This part holds eight PCR samples of up to 0.2 mL in a cycler block, handled as one piece; ten million are needed a year, with the liquid level visible from the side. Measured down from the mouths, each tube takes a plug cap with a 5.2 mm skirt 2.5 mm long, whose 5.4 mm lip is widest at 2.0 mm and needs 0.1 mm of squeeze there, more if it lifts, while a 6.4 mm flange lands on the mouth; below, the 17° included well wants 5.9 mm across at 10 mm and a tip at 20.8 mm, at 9 mm pitch, with the next row 9 mm away and block faces at 8.3 mm or lower. It sees 30 N a cap in closing, 1.8 bar at 105 °C and an open autoclave at 121 °C, and 50 µL must make nine tenths of a temperature step in 15 s.

Heat sets the wall. At 0.25 mm of polypropylene, the cone lets 50 µL make nine tenths of a step in about 10 s, not counting contact with the well; 0.5 mm would take 19 s. Clear medical polypropylene also stands the autoclave, and injection moulding holds the bore closely enough for a 0.1 mm squeeze.

The mouth opens to 5.8 mm to guide the lip, narrows to a 5.24 mm throat, then widens to 5.30 mm at the lip. A lifting cap is thus squeezed harder.

The neck is 0.58 mm thick at the throat, to back the lip. The 7.1 mm rim takes the flange and the stripper plate. The 8.0 mm collar gives the gate a thick place to feed from and ends 2.7 mm above the highest block face. Links 3.8 mm wide and 0.9 mm high join the necks, undersides level with the collar tops so that the tool parts on a flat face.

The model, in build123d:

```python
"""Tube strip."""

from math import cos, radians, tan
from build123d import *

COUNT, PITCH = 8, 9.0  # ANSI/SLAS 4 well pitch
SPAN = (COUNT - 1) * PITCH
DRAFT = 0.6
ROOT_R = 0.2  # inside corners of the neck, under the rim and on top of the collar
SKIRT_H = 2.5
LIP_D, LIP_H = 5.4, 1.0
TUBE_H = 20.8
RIM_D, RIM_H, RIM_R = 7.1, 1.0, 0.15
NECK_D = 6.4
COLLAR_D, COLLAR_TOP, COLLAR_EDGE, COLLAR_FOOT = 8.0, 4.1, 0.5, 5.6
BODY_D, SHOULDER_D, SHOULDER, SHOULDER_BLEND = 6.0, 5.9, 10.0, 6.0
CONE_ANGLE = 17.0  # included, as in the well
TIP_RISE, TIP_BLEND = 0.8, 1.0
LINK_H = 0.9
LINK_W = 3.8
CONE_WALL = 0.25
BORE_D = 5.25  # of the body, under the collar
THROAT = 1.4
MOUTH_D, THROAT_D, THROAT_BLEND = 5.8, 5.22, 1.5  # the blend opens the throat to 5.24
SQUEEZE = 0.1  # of the lip on its seat, on the diameter


def row(count=COUNT):
    return GridLocations(PITCH, 0, count, 1)


def slope(angle):
    return tan(radians(angle))


def dome_radius(r, rise):
    return (r**2 + rise**2) / (2 * rise)


def cone_radius(depth):
    return SHOULDER_D / 2 - (depth - SHOULDER) * slope(CONE_ANGLE / 2)


def corner(sketch, point):
    return sketch.vertices().sort_by_distance(point)[0]


def tube_body():
    """One tube, solid: rim, neck, collar, body, cone and round tip."""
    cone_end = (cone_radius(TUBE_H - TIP_RISE), TIP_RISE - TUBE_H)
    with BuildPart() as body:
        with BuildSketch(Plane.XZ) as section:
            with BuildLine():
                Polyline((0, -TUBE_H), (0, 0), (RIM_D / 2, 0), (RIM_D / 2, -RIM_H), (NECK_D / 2, -RIM_H),
                         (NECK_D / 2, -COLLAR_TOP), (COLLAR_D / 2, -COLLAR_TOP), (COLLAR_D / 2, -COLLAR_TOP - COLLAR_EDGE),
                         (BODY_D / 2, -COLLAR_FOOT), (SHOULDER_D / 2, -SHOULDER), cone_end)
                RadiusArc(cone_end, (0, -TUBE_H), dome_radius(cone_end[0], TIP_RISE))
            make_face()
            fillet(corner(section, (RIM_D / 2, 0)), RIM_R)
            fillet([corner(section, (NECK_D / 2, -depth)) for depth in (RIM_H, COLLAR_TOP)], ROOT_R)
            fillet(corner(section, (SHOULDER_D / 2, -SHOULDER)), SHOULDER_BLEND)
            fillet(corner(section, cone_end), TIP_BLEND)
        revolve(axis=Axis.Z)
    return body.part


def tube_bore():
    """The room in one tube: lead-in, throat, seat, drafted bore, cone and round floor."""
    flare = (LIP_D - SQUEEZE - THROAT_D) / (SKIRT_H - LIP_H / 2 - THROAT)
    seat_d = THROAT_D + (SKIRT_H - THROAT) * flare
    wall = CONE_WALL / cos(radians(CONE_ANGLE / 2))
    knee = COLLAR_FOOT + (cone_radius(COLLAR_FOOT) - wall - BORE_D / 2) / (slope(CONE_ANGLE / 2) - slope(DRAFT))
    floor, cone_end = TUBE_H - 1.5 * CONE_WALL, TUBE_H - TIP_RISE - CONE_WALL
    with BuildPart() as bore:
        with BuildSketch(Plane.XZ) as section:
            with BuildLine():
                side = Polyline((0, -floor), (0, 0), (MOUTH_D / 2, 0), (THROAT_D / 2, -THROAT),
                                (seat_d / 2, -SKIRT_H), (BORE_D / 2, -COLLAR_FOOT),
                                (cone_radius(knee) - wall, -knee), (cone_radius(cone_end) - wall, -cone_end))
                RadiusArc(side @ 1, side @ 0, dome_radius(cone_radius(cone_end) - wall, floor - cone_end))
            make_face()
            fillet(corner(section, (THROAT_D / 2, -THROAT)), THROAT_BLEND)
            fillet(corner(section, side @ 1), TIP_BLEND - CONE_WALL)
        revolve(axis=Axis.Z)
    return bore.part


body, bore = tube_body(), tube_bore()
with BuildPart() as strip:
    with row():
        add(body)
    with BuildSketch(Plane.XY.offset(-COLLAR_TOP)):  # links from neck to neck
        Rectangle(SPAN, LINK_W)
    extrude(amount=LINK_H)
    with row():
        add(bore, mode=Mode.SUBTRACT)

result = strip.part
```
